Plug half of a British travel adapter module. Datum: centre of the plug face; depths run inward.
- Live pins at x 6.8, y ±11.1: 6.35 x 4 mm sleeves, their corners on a 6.8 mm circle, sunk 2.6 mm; 3 mm shanks. Tails are riveted over bronze strip resting on this part, at depth 4.0 (line, y negative; 5.4 mm square eye) and 5.7 (neutral).
- Plastic third pin at x -15.4: 7.9 x 4 mm, with a flange at depth 5.
- Fuse 6.3 x 25.4 mm along y at x -4.7, depth 7.5. Its carrier plate, 10.5 x 29.8 x 0.9 mm, lies flush in the face.
- Shutter tray closes the two socket contacts' space at depth 15.1.
- Socket contacts, 0.6 mm bronze strip, seat at depth 5.7 over pegs: 2.1 mm hole at x 6.8, y 14.2 (neutral), 1.5 mm hole at x 1.8, y -17 (line). A 0.5 mm barrier at depth 5.2 to 5.7 parts the line contact from the line pin's rivet.
- Bronze strip 0.6 mm thick lies on the tray: 5 mm wide under the fuse, for its clips, and 3 mm wide along y 0 from there toward the line pin.
- Socket half meets it at depth 17.7, on a 50.8 mm round with finger flats 22.4 mm from the axis.
- 100 N pull on one live pin; 1 m drop; V-0.
- BS 1363: 9.5 mm of plug round the live pins.
- 200,000 a year.

The shell holds live pins, keeps the poles apart and survives drops, so it is injection moulded in PC V0.

A plain 50.8 mm round leaves 9.0 mm outside the pins. Two bulges of 10.5 mm radius take the outline past 10 mm. The widest line lies 1.6 mm behind the face, where the mould parts.

Each pin passes through a boss that ends at its strip. A 100 N pull presses the line eye on the boss over 5.4² - π x 3.05² / 4 = 22 mm², or 4.6 MPa.

Walls enclose the fuse bay, and a 1.1 mm wall divides the two contact pockets. Shallow notches at the tray's level let the tray clamp the strip down. The carrier's rebate is 0.3 mm larger than its plate each way, and a round notch at one end admits a screwdriver. The finger flats run out in an arch, so the plug face keeps its full round.

The part in CadQuery (millimetres):

```python
"""UK shell. Z is 0 at the module's socket face and rises to 27 at the plug face, so depth is 27 - z."""

from math import cos, radians, sin, tan
import cadquery as cq

R = 25.4
FLAT = 22.5
SEAM, UK_TOP = 9.3, 27  # UK module: seam and plug face
EDGE, PARTING = 1.5, 1.6  # round on a module's rim, and the widest line behind it
BULGE_R, BULGE_AT, BULGE_ANGLE = 10.5, 17, 57
ROOF = 2
DRAFT = 0.6
UK_ROOM = (23.7, 21)
UK_W = 6.35
UK_T = 4
UK_PITCH = 22.2
THIRD_W = 7.9
THIRD_SUNK = 5
UK_X = 6.8
THIRD_X = UK_X - UK_PITCH
UK_SHANK = 3
UK_SUNK = 2.6
TAIL_D = 2
HEAD_H = 0.6
TRAY_TOP = 11.9
SEAT = 21.3
STRIP = 0.6
BEND_R = 1.2
JAW_ROOT = 3.6
TAB_AT = 14.2
CLIP_ROOT = 2.5
STRAP_W = 3
FOOT_Y = 17
PEG_X = 1.8
PEG_D = 1.4
BARRIER_T = 0.5
POLE_WALL = 1.8
BARRIER_END = 16.1
EYE_Z = SEAT + BARRIER_T + HEAD_H + STRIP  # from the line contact's seat up: barrier, the line pin's rivet head, its strip
FUSE_X = -4.7
BAY_W = 9
BAY_L = 26.7
BAY_WALL = 1.3
CARRIER_W = 10.5
CARRIER_L = 29.8
CARRIER_T = 0.9
SIDES = (1, -1)
UK_PINS = [(UK_X, side * UK_PITCH / 2) for side in SIDES]  # neutral, line
BULGES = [(BULGE_AT * cos(radians(BULGE_ANGLE)), side * BULGE_AT * sin(radians(BULGE_ANGLE))) for side in SIDES]
RIVETS = [(UK_X, side * TAB_AT) for side in SIDES]


def lean(height, draft=DRAFT):
    return height * tan(radians(draft))


def copies(places, shape):
    return cq.Workplane("XY").pushPoints(places).eachpoint(lambda loc: shape.moved(loc))


def ribs(places, length, width, z0, z1):
    """Rectangular prisms from z0 to z1, narrowing by the mould's draft."""
    height = abs(z1 - z0)
    t = lean(height)
    plane = cq.Plane(origin=(0, 0, z0), xDir=(1, 0, 0), normal=(0, -1 if z1 > z0 else 1, 0))
    rib = cq.Workplane(plane).wedge(
        length, height, width, t, t, length - t, width - t, centered=(True, False, True)
    )
    return copies(places, rib.val())


def block(x0, x1, y0, y1, z0, z1):
    return ribs([((x0 + x1) / 2, (y0 + y1) / 2)], abs(x1 - x0), abs(y1 - y0), z0, z1)


def rounds(places, d, z0, z1, draft=DRAFT):
    """Pins, bosses or holes, d across at z0."""
    pin = (
        cq.Workplane("XZ")
        .polyline([(0, z0), (d / 2, z0), (d / 2 - lean(abs(z1 - z0), draft), z1), (0, z1)])
        .close()
        .revolve(360, (0, 0, 0), (0, 1, 0))
    )
    return copies(places, pin.val())


def flatted(radius, flat, z0, z1):
    return rounds([(0, 0)], 2 * radius, z0, z1).intersect(ribs([(0, 0)], 3 * radius, 2 * flat, z0, z1))


def clockwise(start, heading, radius, turn):
    """Middle and end of an arc that leaves start at the given heading."""
    cx = start[0] + radius * sin(radians(heading))
    cy = start[1] - radius * cos(radians(heading))
    return [
        (cx - radius * sin(radians(heading - a)), cy + radius * cos(radians(heading - a)))
        for a in (turn / 2, turn)
    ]


widest, roof, pocket = UK_TOP - PARTING, UK_TOP - ROOF, JAW_ROOT + BEND_R + STRIP + 0.25

shell = rounds([(0, 0)], 2 * R, widest, SEAM).faces("<Z").edges().chamfer(0.2)
shell = shell.union(rounds([(0, 0)], 2 * R, widest, UK_TOP, draft=0))
shell = shell.faces(">Z").edges().fillet(EDGE)

# finger flats run out in an arch
spring = (FLAT - 0.07 + lean(3.2), SEAM + 3.2)
arch_mid, arch_end = clockwise(spring, 90 - DRAFT, 7.5, 60)
finger = (
    cq.Workplane("YZ")
    .moveTo(FLAT - 0.07, SEAM)
    .lineTo(*spring)
    .threePointArc(arch_mid, arch_end)
    .lineTo(arch_end[0], SEAM)
    .close()
    .extrude(R, both=True)
)
shell = shell.cut(finger).cut(finger.mirror("XZ"))

belly_mid, belly_end = clockwise((BULGE_R, widest), -90, 16, 35)
bulge = (
    cq.Workplane("XZ")
    .moveTo(BULGE_R, widest)
    .threePointArc(belly_mid, belly_end)
    .lineTo(0, belly_end[1])
    .lineTo(0, UK_TOP)
    .lineTo(BULGE_R - EDGE, UK_TOP)
    .tangentArcPoint((BULGE_R, UK_TOP - EDGE), relative=False)
    .close()
    .revolve(360, (0, 0, 0), (0, 1, 0))
    .rotate((0, 0, 0), (0, 0, 1), 180)
)
for x, y in BULGES:
    shell = shell.union(bulge.translate((x, y, 0)))

shell = shell.cut(flatted(*UK_ROOM, SEAM, roof))
shell = shell.union(ribs([(THIRD_X, 0)], THIRD_W + 2.4, UK_T + 3, roof, UK_TOP - THIRD_SUNK))  # collar of the third pin
shell = shell.cut(ribs([(THIRD_X, 0)], THIRD_W + 0.2, UK_T + 0.2, UK_TOP - THIRD_SUNK, UK_TOP))

# walled fuse bay; the tray is its floor
shell = shell.union(ribs([(FUSE_X, 0)], BAY_W + 2 * BAY_WALL, BAY_L + 2 * BAY_WALL, roof, TRAY_TOP))
# contact pockets
shell = shell.union(
    block(UK_X - pocket - BAY_WALL, UK_X + pocket + BAY_WALL, -BAY_L / 2 - BAY_WALL, FOOT_Y + 0.8, roof, TRAY_TOP)
)
for y0, y1 in ((POLE_WALL + 1.1, FOOT_Y - 0.5), (-FOOT_Y, POLE_WALL)):
    shell = shell.cut(block(UK_X - pocket, UK_X + pocket, y0, y1, TRAY_TOP, roof))
shell = shell.cut(ribs([(FUSE_X, 0)], BAY_W, BAY_L, TRAY_TOP, UK_TOP))
# notches hold the clips down
shell = shell.cut(ribs([(FUSE_X, 0)], 2 * CLIP_ROOT + 0.2, 2 * FOOT_Y, TRAY_TOP, TRAY_TOP + STRIP))
shell = shell.cut(block(FUSE_X, UK_X, -STRAP_W / 2 - 0.1, STRAP_W / 2 + 0.1, TRAY_TOP, TRAY_TOP + STRIP))

# bosses of the two pins
shell = shell.union(ribs([(UK_X, UK_PITCH / 2 + 0.6)], UK_T + 2.6, UK_W + 4, roof, SEAT))
shell = shell.union(ribs(UK_PINS[1:], UK_T + 2.6, UK_W + 2.6, roof, EYE_Z))
shell = shell.cut(ribs(UK_PINS, UK_T + 0.06, UK_W + 0.06, UK_TOP, UK_TOP - UK_SUNK))
shell = shell.cut(rounds(UK_PINS, UK_SHANK + 0.05, SEAT, UK_TOP, draft=0))

# pegs locate the contacts
shell = shell.union(rounds(RIVETS[:1], TAIL_D, SEAT, SEAT - STRIP, draft=0))
shell = shell.union(rounds([(PEG_X, -FOOT_Y)], PEG_D, SEAT, SEAT - 1, draft=0))
# seats of the line contact and its barrier
shell = shell.union(block(PEG_X - 1.5, UK_X + 3, -FOOT_Y - 1, -BARRIER_END - 0.1, roof, SEAT))
shell = shell.union(block(PEG_X, UK_X + 3, -FOOT_Y, 1.2 - BARRIER_END, roof, SEAT + BARRIER_T))
shell = shell.union(ribs([(UK_X + side * (pocket - 1), -5) for side in SIDES], 3, 1.2, roof, SEAT + BARRIER_T))

# the carrier overlaps the bay all round
shell = shell.cut(ribs([(FUSE_X, 0)], CARRIER_W + 0.3, CARRIER_L + 0.3, UK_TOP, UK_TOP - CARRIER_T))
shell = shell.cut(rounds([(FUSE_X, CARRIER_L / 2)], 4, UK_TOP, UK_TOP - CARRIER_T))  # notch to prise it out

result = shell
```
